An inspection camera is to be fitted to a robot's standard tool face. The camera's own bolt pattern doesn't match, so a part is needed between them.

Robot side, from the tool axis:
- 31.5 H7 recess, 6 mm deep, in a round face of 63 mm.
- Four M6 threads, 9 mm deep, on a 50 mm circle.
- A 6 H7 pin hole on the same circle, midway between two screws.

Camera side:
- A sheet guard with a flat floor of 2.5 mm, and on it the camera's mount. Both are held by four M5 x 20 screws at 28 x 76 mm centres, which reach 11 mm past the guard. Their pattern is centred on the tool axis, with its 28 mm side along the line from the axis to the pin hole.
- The floor must lie flat, with nothing standing above the face.

Camera, guard and mount weigh about 1 kg. The camera must come back to the same angle after removal. Shop air with some coolant; 3,000 a year.

One kilogram loads this part very little; screw heads and threads set its thickness. It is a disc turned from 6061-T6, 110 mm across and 14 mm thick, then drilled.

The M6 heads must vanish under the guard's floor. Wells 7.5 mm deep sink the 6 mm heads by 1.5 mm and leave 6.5 mm under them. An M6 x 14 then has 7.5 mm in the robot's thread. The M5 holes are tapped through, so the screws hold in 11 mm of aluminium, over twice their diameter.

A spigot of 31.48 mm, 4 mm long, centres the disc in the recess without touching its floor. The disc's angle comes from a pin pressed into a reamed hole 25 mm from the axis. Spigot and a round pin would fight over that distance, so the pin is a diamond one, relieved toward the spigot. A 20 mm bore runs through the middle.

The camera's own angle isn't held yet. The M6 heads lie under the guard, so guard and mount come off at every removal. Their 5.5 mm holes have 0.25 mm of play round the M5 screws, 40.5 mm from the axis: the camera can come back 0.35 degrees off either way. The disc must get two reamed 4 mm holes, 40 mm to either side of the axis on the line through the pin hole. They take a round and a diamond pin, which are pressed into the mount and pass through holes in the guard's floor, so that nothing stands above the disc's face.

CAD program (OpenSCAD, mm):

```openscad
// Camera adapter.

$fn = 192;

CLEAR_6 = 6.6;
FIT = 0.02;
LEAD_IN = 0.5;
PRESS = 0.01;  // the pin's hole (P7) is so much under size

TOOL_THREADS_D = 50;
TOOL_THREADS_COUNT = 4;
TOOL_RECESS = 31.5;
TOOL_DOWEL = 6;
ADAPTER_D = 110;
ADAPTER_T = 14;
ADAPTER_WELL = 7.5;
MOUNT_SCREWS = [for (x = [-14, 14], y = [-38, 38]) [x, y]];

BORE_R = 10;
PILOT_T = 4;
RIM_CHAMFER = 1;
eps = 0.01;

// Places on a bolt circle, half a step off the x axis.
module ring_of(diameter, count) {
    for (k = [0 : count - 1])
        rotate([0, 0, (180 + 360 * k) / count])
            translate([diameter / 2, 0, 0])
                children();
}

module through_hole(r) {
    translate([0, 0, -PILOT_T - eps])
        cylinder(r = r, h = ADAPTER_T + PILOT_T + 2 * eps);
}

module counterbore_hole(r, counterbore_r, depth) {
    through_hole(r);
    translate([0, 0, ADAPTER_T - depth])
        cylinder(r = counterbore_r, h = depth + eps);
}

module adapter_profile() {
    pilot = (TOOL_RECESS - FIT) / 2;
    rim = ADAPTER_D / 2;
    polygon([
        [BORE_R, ADAPTER_T - LEAD_IN],
        [BORE_R + LEAD_IN, ADAPTER_T],
        [rim - RIM_CHAMFER, ADAPTER_T],
        [rim, ADAPTER_T - RIM_CHAMFER],
        [rim, RIM_CHAMFER],
        [rim - RIM_CHAMFER, 0],
        [pilot, 0],
        [pilot, -PILOT_T + LEAD_IN],
        [pilot - LEAD_IN, -PILOT_T],
        [BORE_R + LEAD_IN, -PILOT_T],
        [BORE_R, -PILOT_T + LEAD_IN]
    ]);
}

module adapter() {
    difference() {
        rotate_extrude()
            adapter_profile();
        ring_of(TOOL_THREADS_D, TOOL_THREADS_COUNT)
            counterbore_hole(CLEAR_6 / 2, 5.5, ADAPTER_WELL);
        translate([TOOL_THREADS_D / 2, 0, 0])
            through_hole((TOOL_DOWEL - PRESS) / 2);
        for (place = MOUNT_SCREWS)
            translate(place)
                through_hole(2.5);
    }
}

adapter();
```
